Heat from a drone's speed controller has to cross a 1.8 mm gap into an aluminium channel, while 15.2 V on the board stays insulated from the metal. The board is 26 mm wide; the channel is 47.4 mm long and 27.2 mm wide inside, with inner corners of 0.5 mm radius. Soldered ends stand 0.8 mm out of the board's underside, above 4 mm relief holes in the channel's floor, and two screw heads lie flush in that floor. The controller loses about 1.7 W in loaded flight and the rotors shake it throughout. Four controllers in each of 3,000 drones make 12,000 gaps a year to fill.

Something soft has to fill this gap, because the soldered ends would hold a hard spacer off the board. I use a filled, insulating silicone sheet of 2 W/m K on glass cloth, cut on a steel-rule die.

The sheet is 2 mm thick and is squeezed to 1.8 mm. That 10% keeps it in contact on both sides without bending the board much. Over its full area the drop is 1.7 × 0.0018 / (2 × 0.0478 × 0.026) = 1.2 K. It will be more under the transistors, where the heat is concentrated.

It is 47.8 mm long, 0.2 mm past the channel at each end, so the channel's end edges are covered from the board, except at the sheet's four corners. The width is the board's 26 mm, which leaves 0.6 mm to each side wall for the rubber to spread.

There are no holes in it. The soldered ends press into the sheet, and the relief holes below keep metal away from them. The corners are rounded by 1.5 mm, which leaves the last 0.75 mm of the channel's end edge bare under the board at each corner. The 1.8 mm of air there is ample insulation for 15.2 V.

The part in FreeCAD (millimetres):

```python
"""Thermal pad."""

import FreeCAD as App
import Part
from FreeCAD import Vector

ESC_W = 26
SINK_X = (-7, 40.4)
SINK_PAD_T = 2
SINK_PAD_OVER = 0.2


def span(xs, ys, height, radius=0.0):
    """A block between two x and two y, with rounded upright edges."""
    block = Part.makeBox(xs[1] - xs[0], ys[1] - ys[0], height, Vector(xs[0], ys[0], 0))
    if radius:
        upright = [e for e in block.Edges if e.BoundBox.ZLength > height / 2]
        block = block.makeFillet(radius, upright)
    return block


pad = span(
    (SINK_X[0] - SINK_PAD_OVER, SINK_X[1] + SINK_PAD_OVER),
    (-ESC_W / 2, ESC_W / 2),
    SINK_PAD_T,
    1.5,
)

result = pad
Part.show(result)
```
